At one side joint of a scissor jack, a single part has to be both the hinge pin for two arms and the nut for the lead screw.

The arms' ears have 22.3 mm holes. From the jack's middle plane, the inner pair of ears starts at 14.8 mm and the outer pair ends at 21 mm. The ears turn through 81 degrees on the part, and it must not come out.

The screw is Tr12 x 3, right-hand, with a pitch diameter of 10.3 mm and crests of 11.8 mm. It crosses the pin squarely in the middle plane and pulls with up to 7,850 N. When the jack closes, the screw's flattened tip, 14 mm wide, stops against the part's outer side.

It is greased but unsealed and gets a few dozen lifts in its life. Yearly volume is 200,000, for a cheap jack.

I start from a 22 mm pin, 45.6 mm long, with one flat along its whole length. A constant section suits a cold-formed slug, and the flat gives the drill a square start for the cross hole.

The thread runs right through the pin, 9 mm at its minor diameter and 12.5 mm at its major. After the lead-in chamfer about 6.1 turns engage. Flank pressure is 7,850 / (6.1 x 45.7 mm²) = 28 MPa, fair for greased steel on steel over a few dozen lifts. Hole and thread are cut in one chucking, so they share an axis.

The pin bends across its hole, where 4.75 mm of wall is left on each side of the thread. That calls for 42CrMo4, strong as cold-formed. It isn't hardened, so the ends stay ductile: each is staked at two places over the outer ear with 0.3 mm of play. The pin is painted black with its thread masked.

The model, in FreeCAD:

```python
"""Nut trunnion."""

import FreeCAD as App
import Part
from FreeCAD import Vector
from math import cos, radians, sqrt, tan

ARM_L = 137                         # between an arm's holes
PIVOT_X = 17.5                      # each pivot from the middle
POSE = 30
PLAY = 0.3
LOWER_HALF = 21
PIN_D, PIN_FLAT, PIN_HALF = 22, 8.5, 22.8
NUT_MOUTH = 11.5
STAKE_D, STAKE_AT, STAKE_DEPTH = 6, 9.3, 0.6
BEARING_H = 9
WASHER_T = 4.76
SHOULDER = PIN_FLAT + WASHER_T + BEARING_H  # the screw's shoulder, from the axis of the pin at the other side joint
PITCH = 3
THREAD_ANGLE = 30
NUT_MINOR, NUT_PITCH_D, NUT_MAJOR = 9, 10.6, 12.5
SHANK_L = 343.5
EYE_TURN = 54


def side_x(angle):
    """Each trunnion from the middle."""
    return PIVOT_X + ARM_L * cos(radians(angle))


def trunnion():
    """A pin along y with its flat toward +z; each end is staked twice over the ear."""
    flat_x = sqrt((PIN_D / 2) ** 2 - PIN_FLAT**2)
    left = Vector(-flat_x, -PIN_HALF, PIN_FLAT)
    right = Vector(flat_x, -PIN_HALF, PIN_FLAT)
    arc = Part.Arc(left, Vector(0, -PIN_HALF, -PIN_D / 2), right)
    flat = Part.LineSegment(right, left)
    profile = Part.Face(Part.Wire([arc.toShape(), flat.toShape()]))
    pin = profile.extrude(Vector(0, 2 * PIN_HALF, 0))
    for side in (-1, 1):
        stakes = [
            Part.makeCylinder(
                STAKE_D / 2,
                PIN_HALF - LOWER_HALF - PLAY - STAKE_DEPTH,
                Vector(x, side * (LOWER_HALF + PLAY), 0),
                Vector(0, side, 0),
            )
            for x in (-STAKE_AT, STAKE_AT)
        ]
        dents = [
            Part.makeCylinder(
                STAKE_D / 2 + STAKE_DEPTH,
                STAKE_DEPTH,
                Vector(x, side * PIN_HALF, 0),
                Vector(0, -side, 0),
            )
            for x in (-PIN_D / 2, PIN_D / 2)
        ]
        pin = pin.multiFuse(stakes).cut(dents)
    return pin.removeSplitter()


def groove_w(d, pitch_d, root_d):
    """A thread's groove at diameter d; at the pitch diameter it is half a pitch wide."""
    return PITCH / 2 + (d - pitch_d) * (1 if root_d < pitch_d else -1) * tan(radians(THREAD_ANGLE / 2))


def groove_turn(root_d, pitch_d, mouth_d):
    """One right-hand turn of a trapezoidal groove, from +x at z = 0."""
    half = [(d / 2, groove_w(d, pitch_d, root_d) / 2) for d in (root_d, mouth_d)]
    points = [Vector(r, 0, -z) for r, z in half] + [Vector(r, 0, z) for r, z in half[::-1]]
    profile = Part.makePolygon(points + points[:1])
    helix = Part.makeHelix(PITCH, PITCH, root_d / 2)
    return Part.Wire(helix).makePipeShell([profile], True, True)


NUT_Z = -SHOULDER - 2 * side_x(POSE)  # the nut's axis along the screw
THREAD_START = -SHANK_L - PITCH       # the screw's groove passes +x here
NUT_START = (THREAD_START - NUT_Z + PITCH * (0.5 + EYE_TURN / 360)) % PITCH  # and the nut's groove here

groove = groove_turn(NUT_MAJOR, NUT_PITCH_D, NUT_MINOR - 0.4)
thread = [groove.translated(Vector(0, 0, NUT_START + k * PITCH)) for k in range(-5, 4)]

top = Vector(0, 0, PIN_FLAT)
down = Vector(0, 0, -1)
hole = Part.makeCylinder(NUT_MINOR / 2, 2 * PIN_D, top, down)
countersink = Part.makeCone(NUT_MOUTH / 2, 0, NUT_MOUTH / 2, top, down)

result = trunnion().cut(hole).cut(countersink).cut(thread)
Part.show(result)
```
